The removable battery of a patient lift is a two-part case, and this is the half that faces the caregiver. Datum: the centre of the case's round end, on the parting plane; y along the case, z toward the caregiver.

- Outline at the parting plane: 128 mm wide, half round at one end, flat at y 230.
- The back half has a lip, 1.2 mm thick and 2 mm high, its middle 1.9 mm inside the outline. Between lip and front lies a 1.6 mm sponge cord, to be squeezed to about 1.1 mm.
- Four 3.5 mm tapping screws come from behind at x ±49, y −6 and 214, and reach z 12.5. Round each, a 4 x 1 mm O-ring lies in a recess of the back half, 6.5 mm wide and 0.75 mm deep; this half must cover it and press it at the parting plane.
- Two lead blocks of 1.1 kg reach z 15.5 and carry 8 mm foam pads; this half must hold them down.
- Splashes, disinfectant, a 15 A circuit inside.
- 400 a year, from one simple two-part tool.

Seal groove, screw posts and smooth outside all come from one shot if the shell is moulded. ABS of V0 grade is tough, wipes clean and puts itself out if a wire overheats. Everything draws along z: 1.5 degrees of draft outside and 0.6 inside let a plain two-part tool open without slides.

The side wall is 3.5 mm thick, because a groove of about 1.5 mm runs in its edge. The groove is 3.1 mm deep: 2 mm for the lip and 1.1 mm for the squeezed cord.

The front panel is 2.8 mm thick with its inside at z 21.2. That presses the 8 mm pads to 5.7 mm, so the blocks can't rattle. The panel lies 3.5 mm below a rounded rim, which stiffens the broad face and takes the knocks.

Four posts, about 8 mm thick with 2.8 mm pilot holes, take the screws. They are open only toward the back, so no screw shows in front.

CAD program (CadQuery, mm):

```python
"""Battery front."""

import math
import cadquery as cq


def tan(angle):
    return math.tan(math.radians(angle))


BOX_R = 64
BOX_FRONT = 24
BOX_WALL = 2.5
DRAFT = 1.5
RIM_TOP, RIM_INNER, PANEL_R = 27.5, 45, 39  # a rounded rim follows the sunken front panel's sides and round end; the flat end has none
SEAM_AT = 110
BATTERY_AT = 341
SEAM_GAP = 2
BATTERY_L = BATTERY_AT - SEAM_AT - SEAM_GAP / 2
BATTERY_WELLS = [(49, -6), (49, 214)]


def outline(*points):
    """A closed outline on the XZ plane from corners (x, z) or (x, z, radius); the first corner is sharp."""
    places = [cq.Vector(p[0], p[1]) for p in points]
    profile = cq.Workplane("XZ").moveTo(*points[0])
    for k in range(1, len(points)):
        here = places[k]
        if len(points[k]) == 2:
            profile = profile.lineTo(here.x, here.y)
            continue
        radius = points[k][2]
        back = (places[k - 1] - here).normalized()
        on = (places[(k + 1) % len(points)] - here).normalized()
        half = back.getAngle(on) / 2
        first = here + back * (radius / math.tan(half))
        middle = here + (back + on).normalized() * (radius / math.sin(half) - radius)
        last = here + on * (radius / math.tan(half))
        profile = profile.lineTo(first.x, first.y).threePointArc((middle.x, middle.y), (last.x, last.y))
    return profile.close()


def mirror_x(points):
    return [(side * x, y) for side in (1, -1) for x, y in points]


FRONT_SKIN = [(BOX_R, 0), (BOX_R - RIM_TOP * tan(DRAFT), RIM_TOP, 13), (RIM_INNER, RIM_TOP, 6), (PANEL_R, BOX_FRONT, 4), (0, BOX_FRONT)]
PANEL_T, LIP, LIP_H = 2.8, 1.2, 2
GASKET_ROOM = 1.1
GASKET_BEND = 2.5
GROOVE_W = 1.5
RIM_WALL = 3.5
LIP_R = BOX_R - BOX_WALL + LIP / 2
PILOT = 2.8


def front_room(wall):
    top = BOX_FRONT - PANEL_T * wall / BOX_WALL
    return [
        (0, -1),
        (BOX_R - RIM_WALL + tan(0.6), -1),
        (BOX_R - RIM_WALL - (RIM_TOP - wall) * tan(0.6), RIM_TOP - wall, 13 - RIM_WALL),
        (RIM_INNER + 1, RIM_TOP - wall, 6 - wall),
        (PANEL_R + 0.5, top, 4 + wall),
        (0, top),
    ]


def round_ended(profile, length):
    """A half profile run along y to a drafted end at length, and round the origin at the other end."""
    round_end = outline(*profile).revolve(180, (0, 0, 0), (0, -1, 0))
    straight = outline(*profile).extrude(-(length + 2)).mirror("YZ", union=True)
    beyond = (
        cq.Workplane("YZ")
        .polyline([
            (length + 5 * tan(DRAFT), -5),
            (length + 10, -5),
            (length + 10, 35),
            (length - 35 * tan(DRAFT), 35),
        ])
        .close()
        .extrude(BOX_R + 10, both=True)
    )
    return round_end.union(straight).cut(beyond)


def cone(at, diameter, start, end):
    """A drafted post or pin, diameter at the height start, that narrows toward the height end."""
    tip = diameter / 2 - abs(end - start) * tan(0.6)
    return (
        outline((0, start), (diameter / 2, start), (tip, end), (0, end))
        .revolve(360, (0, 0, 0), (0, 1, 0))
        .translate((at[0], at[1], 0))
    )


def front_skin(length):
    return round_ended([(0, 0), *FRONT_SKIN], length)


def seam_face(length, off):
    """What lies inside the middle of the lip, and so much further out, on the parting plane."""
    r, bend = LIP_R + off, GASKET_BEND + off
    end = length + LIP_R - BOX_R + off
    return (
        cq.Workplane("XY")
        .moveTo(-r, 0)
        .threePointArc((0, -r), (r, 0))
        .lineTo(r, end - bend)
        .tangentArcPoint((r - bend, end), relative=False)
        .lineTo(bend - r, end)
        .tangentArcPoint((-r, end - bend), relative=False)
        .close()
    )


def room_of(profile, length, corner):
    """The inside of a shell, with the corners of its flat end rounded."""
    return round_ended(profile, length).faces(">Y").edges("not <Z").fillet(corner)


def gasket_groove(length):
    outer = seam_face(length, GROOVE_W / 2 + 0.03).extrude(LIP_H + GASKET_ROOM, taper=0.6)
    inner = seam_face(length, -GROOVE_W / 2 - 0.03).extrude(LIP_H + GASKET_ROOM, taper=-0.6)
    return outer.cut(inner)


length = BATTERY_L
wells = BATTERY_WELLS

shell = (
    front_skin(length)
    .cut(room_of(front_room(BOX_WALL), length - RIM_WALL, 1))
    .cut(gasket_groove(length))
)
for at in mirror_x(wells):
    shell = shell.union(cone(at, 8.2, RIM_TOP - 2, 0))
    shell = shell.cut(cone(at, PILOT, 0, RIM_TOP - 2.6))

result = shell
```
